Between the lower skirt and the body shell of a delivery robot runs an open seam, half-way round its nose. Dirt and light get through, and one sees the works. Please design what closes it from behind, as a dark line.

Both covers are 3 mm ABS with an outside radius of 260 mm about one upright axis. The skirt's top edge is 186 mm above the floor and the shell's lower edge 194 mm. The piece stays with the skirt, which must come off forward while the shell remains in place. There is no load beyond a wiping cloth, with disinfectant. 120 a year.

The strip is glued inside the skirt, so it comes off with it. I cut it by laser from 2 mm dark ABS, the skirt's own material, which bonds well and grows with it in warmth. Then it is bent hot over a form to an outside radius of 256.9 mm, which leaves 0.1 mm for glue. It covers the full 180°.

It is 14.5 mm high. The lower 7 mm, from 179 to 186 mm above the floor, are the glue lap. The rest fills the seam up to 193.5 mm. That is 0.5 mm short of the shell, so the strip passes under its edge when the skirt is pulled forward. A lap behind the shell would close the seam fully, but would catch there.

CAD program (build123d, mm):

```python
"""Front seam strip."""

from build123d import *

R = 260  # half the width, and the radius of the nose
WALL = 3
BOND = 0.1
SEAM = 1
INNER = R - WALL
BODY_Z0 = 194


def hoop_of(outer, inner, z0, z1, half_angle=90):
    """Part of a ring about the nose axis, centred on the front."""
    with BuildPart(mode=Mode.PRIVATE) as ring:
        with BuildSketch(Plane.XZ.rotated((0, 0, -90 - half_angle))):
            Polygon((inner, z0), (outer, z0), (outer, z1), (inner, z1), align=None)
        revolve(axis=Axis.Z, revolution_arc=2 * half_angle)
    return ring.part


STRIP_T, STRIP_Z0, STRIP_Z1 = 2, 179, BODY_Z0 - SEAM / 2  # dark backing of the seam; it passes under the covers above when a skirt comes off

with BuildPart() as strip:
    add(hoop_of(INNER - BOND, INNER - BOND - STRIP_T, STRIP_Z0, STRIP_Z1))

result = strip.part
```
